With two fingers on this ring, the user corrects the difference between the eyes on a binocular and reads off the setting. It sits round a 36.95 mm drive ring, 7 mm long, which turns 60 degrees each way; 19 degrees make one dioptre. Taking the drive ring's front face as datum, the rubber armour ends 0.25 mm ahead and carries a fixed mark on the underside, and the eyecup begins 7.25 mm behind. The scale has to read zero at that mark although the drive ring's own position varies from piece to piece, and it must pass on 1 N m if someone forces it. Rain, sweat and spray reach it; 20,000 a year.

Zero varies from piece to piece, so the scale can't be located by a key. I make a plain 37 mm bore that slips over the drive ring and is bonded once the optics are set, with the middle tick at the mark. The joint is 7 mm long: 1,000 N mm at 18.5 mm radius on about 810 mm² is 0.07 MPa, little for an adhesive.

The ring is turned from 6061 tube, 40.6 mm across, and anodised black against sweat and spray. At 7 mm long it keeps a 0.25 mm gap to the armour and to the eyecup, so it rubs on neither.

Seven ticks stand 19 degrees apart, from minus three to plus three dioptres. They start at the front edge, next to the mark. The rest of the rim has 19 flutes, 0.5 mm deep, for wet fingers. They stop 2.5 mm short of the rear edge, and 1.3 mm of wall remains under them.

CAD program (OpenSCAD, mm):

```openscad
// Dioptre ring.

$fn = 96;

EDGE = 0.3;
RING_D = 40.6;
RING_LONG = 7;
DRIVE_RING_D = 37;
FLUTE_D = 3;
FLUTE_DEEP = 0.5;
FLUTE_LONG = 4.5;
FLUTE_ANGLES = [15:10:195];
TICK_D = 1;
TICK_DEEP = 0.3;
TICK_LONG = 2.5;
TICK_ANGLES = [213:19:327];  // one a dioptre

ring_r = RING_D / 2;
bore_r = DRIVE_RING_D / 2;
eps = 0.01;

// The ring's section, each corner chamfered
module section() {
    polygon([
        [ring_r - EDGE, 0],
        [ring_r, EDGE],
        [ring_r, RING_LONG - EDGE],
        [ring_r - EDGE, RING_LONG],
        [bore_r + EDGE, RING_LONG],
        [bore_r, RING_LONG - EDGE],
        [bore_r, EDGE],
        [bore_r + EDGE, 0],
    ]);
}

module cutters(d, deep, long, angles) {
    for (a = angles)
        rotate([0, 0, a])
            translate([(RING_D + d) / 2 - deep, 0, -eps])
                cylinder(d = d, h = long + eps);
}

difference() {
    rotate_extrude($fn = 250) section();
    cutters(FLUTE_D, FLUTE_DEEP, FLUTE_LONG, FLUTE_ANGLES);
    cutters(TICK_D, TICK_DEEP, TICK_LONG, TICK_ANGLES);
}
```
